- This block joins an electric cylinder's barrel to its motor plate, takes the screw's thrust and passes it to the bed.
- Datum: the motor plate's mating face; distances run toward the load, and left and right are as seen from the load.
- Motor plate: 95.97 mm spigot, 5 mm long; a 5 mm dowel 31 mm right of and 48 mm below the axis.
- Barrel: its face at 75 mm, bore 95 mm, with four M10 threads on an 85 mm square. Four long screws from the plate reach them. A 5.8 mm hole, 31 mm left of and 48 mm below the axis, takes a 5 mm dowel with play, so that the block can turn until its sole lies flat. The barrel is 111 mm square, with two T-slots in each side, 40 mm apart and 5 mm deep, and 14 mm keyways that reach 52 mm above and below the axis; a 2 mm O-ring seals its face, inside the slots and outside the keyways. A front block, on a foot of its own, holds the barrel's other end.
- Thrust bearings: a pair, 72 mm outside and 38 mm long together, with the rear face of the outer ring at 74 mm. The screw's locknut, 45 mm across, lies behind them, from 74 back to 65 mm. Push up to 25 kN.
- Bearing housing: 94 mm across, with six M6 threads on an 83 mm circle, screwed from the motor side, and a 5.2 mm dowel hole at the top of that circle.
- Coupling: 65 mm across, turning at 1,500 rpm. Its clamp screw lies across at 53.5 mm, 25 mm below the axis, and is tightened from the left.
- Bed: flat, 92 mm below the axis, M12 bolts of class 12.9.
- Needed: 300 a year.

The full push of 25 kN enters this piece, and most of it goes straight down to the bed, so block and foot are one milled blank of C45, flame-cut first and blackened last.

From the load side, a 94.97 mm spigot centres the barrel and a 72 mm seat, 11 mm deep, centres the first bearing. Both are cut in one set-up. The seat ends on a shoulder with a 60 mm bore, which touches only the outer ring. Behind it is a 9 mm web: 25 kN over π x 72 x 9 mm² is 12 MPa in shear.

From the motor side, a 95 mm room, 65 mm deep, holds the coupling and leaves space round it for the heads of the six M6 screws. Its mouth is opened to 96 mm to locate the motor plate. An M12 x 1 hole in the side reaches the coupling's screw and is plugged afterwards. The foot is 175 mm wide, with two 13.5 mm holes 154 mm apart.

The model, in CadQuery:

```python
"""Rear block."""

import math
import cadquery as cq

AXIS_H = 92  # above the soles: the motor's flange just clears the bed
PILOT_PLAY = 0.03  # a spigot in a bored seat
LEAD_IN = 0.5
CHAMFER = 1
CLEAR = {3: 3.4, 4: 4.5, 6: 6.6, 8: 9, 10: 11, 12: 13.5}  # ISO 273 medium
BARREL_W = 111
BARREL_L = 900
BORE = 95  # honed to H8: it guides the piston and centres both blocks
KEYWAY_SPAN = 104
TIE_M = 10
TIE_SQUARE = 85
DOWEL_D, DOWEL_L, DOWEL_AT = 5, 16, (-31, -48)  # clocks each block; the soles stand on a surface plate while the screws are tightened
DOWEL_HOLE = DOWEL_L / 2 + 1
PLATE_DOWEL_AT = (-DOWEL_AT[0], DOWEL_AT[1])  # clocks the motor plate
FOOT_W, FOOT_H, FOOT_R = 175, 25, 6.5
FOOT_M, FOOT_PITCH = 12, 154  # holes for the user's M12 bolts of class 12.9
SPOT_D, SPOT_H = 26, 0.5  # DIN 974-1, for ISO 7089 washers
BLOCK_CHAMFER = 3
SPIGOT_D = BORE - PILOT_PLAY
GROOVE_W = 2.7
GROOVE_H = 1.55
GROOVE_R, GROOVE_SLOPE, GROOVE_BEND = 50.5, 30, 15  # the groove passes inside the T-slots and climbs over the keyways
GROOVE_TOP = (KEYWAY_SPAN + BARREL_W) / 4
REAR_W, REAR_T = 126, 75
REAR_SPIGOT_L = 10
ROOM_D, ROOM_L = 95, 65  # for the coupling
ACCESS_M = 12
ACCESS_PITCH = 1
ACCESS_TAP = 10
REGISTER_D, REGISTER_L = 96, 6
PLATE_T = 25
THRUST_D = 72
SHOULDER_BORE = 60  # the rear block's shoulder and the housing's floor touch the outer rings only
HOUSING_M = 6
HOUSING_SCREWS = 6
HOUSING_PCD = 83
HOUSING_DOWEL_AT = (0, HOUSING_PCD / 2)
LOCKNUT_L = 9
HUB_L = 21
HUB_CLEAR = 1
SHAFT_GAP = 3
HUB_SCREW_DOWN = 25
SHAFT_L = 65
Y_REAR = BARREL_L + REAR_T
Y_MOTOR = Y_REAR + PLATE_T
Y_MOTOR_SHAFT = Y_MOTOR - SHAFT_L
Y_SCREW_END = Y_MOTOR_SHAFT - SHAFT_GAP
Y_THRUST = Y_SCREW_END - HUB_L - HUB_CLEAR - LOCKNUT_L
SHOULDER_Z = Y_REAR - Y_THRUST  # on the rear block
ACCESS_AT = (Y_REAR - Y_SCREW_END + HUB_L / 2, -HUB_SCREW_DOWN)


def ring_of(pcd, angles):
    return [(pcd / 2 * math.cos(math.radians(a)), pcd / 2 * math.sin(math.radians(a))) for a in angles]


TIES = [(x * TIE_SQUARE / 2, y * TIE_SQUARE / 2) for x, y in ((1, 1), (-1, 1), (-1, -1), (1, -1))]
HOUSING_HOLES = ring_of(HOUSING_PCD, range(0, 360, 360 // HOUSING_SCREWS))


def holes(face, places, d, depth):
    """Flat-bottomed holes, down from a workplane, as a body to cut away."""
    return face.pushPoints(places).circle(d / 2).extrude(-depth)


def front_face(z):
    return cq.Workplane("XY", origin=(0, 0, z))


def rear_face(z):
    """Looks toward the motor; its y runs downward."""
    return cq.Workplane(cq.Plane(origin=(0, 0, z), xDir=(1, 0, 0), normal=(0, 0, -1)))


def from_behind(places):
    return [(x, -y) for x, y in places]


def far_face(half):
    """The side toward -X; its x runs along the cylinder."""
    return cq.Workplane(cq.Plane(origin=(-half, 0, 0), xDir=(0, 0, 1), normal=(-1, 0, 0)))


def top_face(height):
    """Looks up; its x runs along the cylinder and its y across."""
    return cq.Workplane(cq.Plane(origin=(0, height, 0), xDir=(0, 0, 1), normal=(0, 1, 0)))


def block_body(width, thickness):
    """The square head of a block on its foot."""
    w, ledge = width / 2, FOOT_H - AXIS_H
    head = (
        cq.Workplane("XY", origin=(0, ledge, 0))
        .box(width, w - ledge, thickness, centered=(True, False, False))
        .edges("|Z and >Y")
        .chamfer(BLOCK_CHAMFER)
    )
    foot = cq.Workplane("XY", origin=(0, -AXIS_H, 0)).box(FOOT_W, FOOT_H, thickness, centered=(True, False, False))
    return (
        head.union(foot)
        .edges("|Z")
        .edges(cq.selectors.BoxSelector((-w - 1, ledge - 1, 0), (w + 1, ledge + 1, thickness)))
        .fillet(FOOT_R)
    )


def groove_core(z, grow):
    """What the middle line of the O-ring's groove encloses, or a line that much further out, down from z."""
    r, top, slope = GROOVE_R + grow, GROOVE_TOP + grow, math.radians(GROOVE_SLOPE)
    flat = (r - top * math.cos(slope)) / math.sin(slope)
    side = [(flat, -top), (r / math.sin(slope), 0), (flat, top)]
    return (
        front_face(z)
        .polyline(side + [(-x, -y) for x, y in side])
        .close()
        .extrude(-GROOVE_H)
        .edges("|Z")
        .edges(">Y or <Y")
        .fillet(GROOVE_BEND + grow)
        .edges("|Z")
        .edges(">X or <X")
        .fillet(r)
    )


nose = REAR_T + REAR_SPIGOT_L
spigot = front_face(REAR_T).circle(SPIGOT_D / 2).extrude(REAR_SPIGOT_L).faces(">Z").edges().chamfer(CHAMFER)
bore = (
    cq.Workplane("XZ")
    .polyline(
        [
            (0, 0),
            (REGISTER_D / 2 + LEAD_IN, 0),
            (REGISTER_D / 2, LEAD_IN),
            (REGISTER_D / 2, REGISTER_L),
            (ROOM_D / 2, REGISTER_L),
            (ROOM_D / 2, ROOM_L),
            (SHOULDER_BORE / 2, ROOM_L),
            (SHOULDER_BORE / 2, SHOULDER_Z),
            (THRUST_D / 2, SHOULDER_Z),
            (THRUST_D / 2, nose - LEAD_IN),
            (THRUST_D / 2 + LEAD_IN, nose),
            (0, nose),
        ]
    )
    .close()
    .revolve(360, (0, 0, 0), (0, 1, 0))
)
groove = groove_core(REAR_T, GROOVE_W / 2).cut(groove_core(REAR_T, -GROOVE_W / 2))
foot_places = [(REAR_T / 2, side * FOOT_PITCH / 2) for side in (1, -1)]

result = (
    block_body(REAR_W, REAR_T)
    .union(spigot)
    .cut(bore)
    .cut(groove)
    .cut(holes(front_face(REAR_T), TIES, CLEAR[TIE_M], REAR_T))
    .cut(holes(front_face(nose), HOUSING_HOLES, CLEAR[HOUSING_M], nose - ROOM_L))
    .cut(holes(front_face(nose), [HOUSING_DOWEL_AT], DOWEL_D, DOWEL_HOLE))
    .cut(holes(front_face(REAR_T), [DOWEL_AT], DOWEL_D, DOWEL_HOLE))
    .cut(holes(rear_face(0), from_behind([PLATE_DOWEL_AT]), DOWEL_D, DOWEL_HOLE))
    .cut(holes(far_face(REAR_W / 2), [ACCESS_AT], ACCESS_M - ACCESS_PITCH, REAR_W / 2))
    .cut(holes(far_face(REAR_W / 2), [ACCESS_AT], ACCESS_M, ACCESS_TAP))
    .cut(holes(top_face(FOOT_H - AXIS_H + FOOT_R), foot_places, SPOT_D, FOOT_R + SPOT_H))
    .cut(holes(top_face(FOOT_H - AXIS_H), foot_places, CLEAR[FOOT_M], FOOT_H))
)
```
